Grease and dust from a guide rail must not drop into open vials that stand under a filler's arm, so the arm's hood needs closing from below. Measured from the hood's outer left face (x), outer front face (y) and lower edge (z), the hood is 46 wide and 276 long with walls 1 mm thick, and is open at the rear. From y = 16 to the rear its left wall ends at z = 13, to let the carriage out. Two M4 screws come up from below at x = 17, y = 17.3 and 252.7, into spacers that end at z = 1.5. A carriage runs between them, its underside at z = 4.5, and reaches out to the left; what it carries hangs down past x = -3. Staff wipe the underside with alcohol and may press on it with 10 N. The yearly number is 200.

This can be a flat plate, because nothing rests on it but a wiping hand. It is 43.2 × 274.6 mm, with 0.4 mm of play to the hood's walls. It fills the 1.5 mm between the spacers and the hood's edge, so the underside is flush with that edge and easy to wipe.

The stiffness decides the material. Pressed with 10 N midway between screws 235 mm apart, a steel plate of this section (I = 12 mm⁴) gives 10 × 235³ / (48 × 193,000 × 12) = 1.2 mm. The carriage runs 3 mm above it. Aluminium of the same thickness would give 3.2 mm and touch.

Stainless 304 also stands the alcohol. The plate is laser-cut with two 4.5 mm holes and corners rounded to 1 mm, and needs no bend. Its left edge stays 4.4 mm clear of what the carriage carries.

The part in build123d (millimetres):

```python
"""Arm floor. The hood's outer left face lies at x = -14, its outer front face at y = -270 and its lower edge at z = 0."""

from build123d import *

UP = (0, 0, 1)
DOWN = (0, 0, -1)
RIGHT = (1, 0, 0)
BACK = (0, 1, 0)
ORIGIN = (0, 0, 0)
CUT = Mode.SUBTRACT


def pair(middle, pitch):
    return middle - pitch / 2, middle + pitch / 2


def grid(xs, ys, zs):
    """All points of a pattern; each coordinate is one value or several."""
    xs, ys, zs = [v if isinstance(v, (list, tuple)) else [v] for v in (xs, ys, zs)]
    return [(x, y, z) for x in xs for y in ys for z in zs]


CLEAR = {3: 3.4, 4: 4.5, 5: 5.5, 6: 6.6}
SKIN = 1.5
BLOCK_L = 45.4
BUFFER_D = 10
COVER = 1
COVER_XS = (-14, 32)
COVER_YS = (-270, 6)
FLOOR_PLAY = 0.4
Y_RANGE, HEAD_Y = (-106, 74), -119
Y_RAIL_X = 3
Y_RAIL_Y = HEAD_Y + sum(Y_RANGE) / 2
Y_BUFFER_YS = pair(Y_RAIL_Y, Y_RANGE[1] - Y_RANGE[0] + BLOCK_L + BUFFER_D)


def spot(point, way=UP, x=None):
    return Plane(origin=point, x_dir=x or (BACK if way[0] else RIGHT), z_dir=way).location


def spots(way, points, *frames, x=None):
    return [frame * spot(p, way, x) for frame in frames or [Pos()] for p in points]


def block(xs, ys, zs, mode=Mode.ADD):
    with Locations((min(xs), min(ys), min(zs))):
        Box(*[abs(b - a) for a, b in (xs, ys, zs)], align=Align.MIN, mode=mode)


def hole(d, depth, way=UP, points=(ORIGIN,), lead=0):
    with Locations(*spots(way, points)):
        Cylinder(d / 2, depth, align=(Align.CENTER, Align.CENTER, Align.MAX), mode=CUT)
        if lead:
            Cone(d / 2, d / 2 + lead, lead, align=(Align.CENTER, Align.CENTER, Align.MAX), mode=CUT)


(left, right), (front, back), inset = COVER_XS, COVER_YS, COVER + FLOOR_PLAY
with BuildPart() as floor:
    block((left + inset, right - inset), (front + inset, back), (0, SKIN))
    fillet(floor.edges().filter_by(Axis.Z), 1)
    hole(CLEAR[4], SKIN, DOWN, grid(Y_RAIL_X, Y_BUFFER_YS, 0))

result = floor.part
```
